Please design the piece by which a rod actuator hangs on its machine. Take the actuator's axis and the front face of its faceplate as datum.

- Machine: four 6.35 mm holes on 79.4 x 25.4 mm, flat contact at the front.
- Faceplate: a 38.04 mm pilot, 3.1 mm high, with a narrower nose ahead of it that passes through.
- Tie rods: four, 10-32 UNF, on a 64.7 mm circle at 45 degrees. They screw in from behind, end 10 mm ahead of the datum, and pull 1.35 kN each.
- Guide bushing: a shank 14.045 mm in diameter and 11 mm long, pressed in from behind, 38.1 mm to one side on the long centre line. Its distance from the pilot matters, since a sliding rod runs in it.

The thrust is 1,417 N either way. The machine is hosed weekly. The space is 110 mm wide and 135 mm high. We build 1,500 a year.

The thickness comes from what screws and presses into the plate. At 11.2 mm it covers the tie rods' 10 mm and the bushing's 11 mm, and nothing of theirs reaches the mounting face.

Strength asks for less. Half the thrust, 708 N, acts 16.8 mm from the mounting holes. That moment, 11.9 N m, carries on between the tie rods to the weakest section, across the pilot bore, where 18.8 mm of width is left. There it gives about 30 MPa, and mild steel yields at 235 MPa.

Mild steel flat bar is cheap, and its threads stand repeated dismantling. I mill it to 95.3 x 56.9 mm. This leaves 2.5 mm outside the guide seat and 4.8 mm beyond the mounting holes at the ends.

The pilot bore and the guide seat are cut in one set-up, so their 38.1 mm spacing doesn't depend on reclamping. Both have a 0.5 mm lead-in at the rear, where pilot and bushing enter. The finish is blackening, which needs oil after hosing.

CAD program (build123d, mm):

```python
"""Flange."""

import math
from build123d import *

BODY = 56.9
CHAMFER = 0.5
EDGE_BREAK = 0.3
TIE_D = 4.8
TIE_CIRCLE = 64.7
TIE_SPAN = TIE_CIRCLE * math.cos(math.radians(45))
FLANGE_LENGTH, FLANGE_THICK, FLANGE_CORNER = 95.3, 11.2, 1.5
MOUNT_HOLE = 6.35
MOUNT_SPAN = (79.4, 25.4)
PILOT_D = 38.1
GUIDE_OFFSET = 38.1
GUIDE_SHANK_D = 14


def flange_outline():
    with BuildSketch() as outline:
        RectangleRounded(FLANGE_LENGTH, BODY, FLANGE_CORNER)
    return outline.sketch


with BuildPart() as flange:
    extrude(flange_outline(), FLANGE_THICK)
    chamfer(flange.edges().filter_by(Plane.XY), EDGE_BREAK)
    with Locations(Rot(180, 0, 0)):
        CounterSinkHole(PILOT_D / 2, PILOT_D / 2 + CHAMFER, counter_sink_angle=90)
        with Locations((-GUIDE_OFFSET, 0)):
            CounterSinkHole(GUIDE_SHANK_D / 2, GUIDE_SHANK_D / 2 + CHAMFER, counter_sink_angle=90)
    with GridLocations(*MOUNT_SPAN, 2, 2):
        Hole(MOUNT_HOLE / 2)
    with GridLocations(TIE_SPAN, TIE_SPAN, 2, 2):
        Hole(TIE_D / 2)

result = flange.part
```
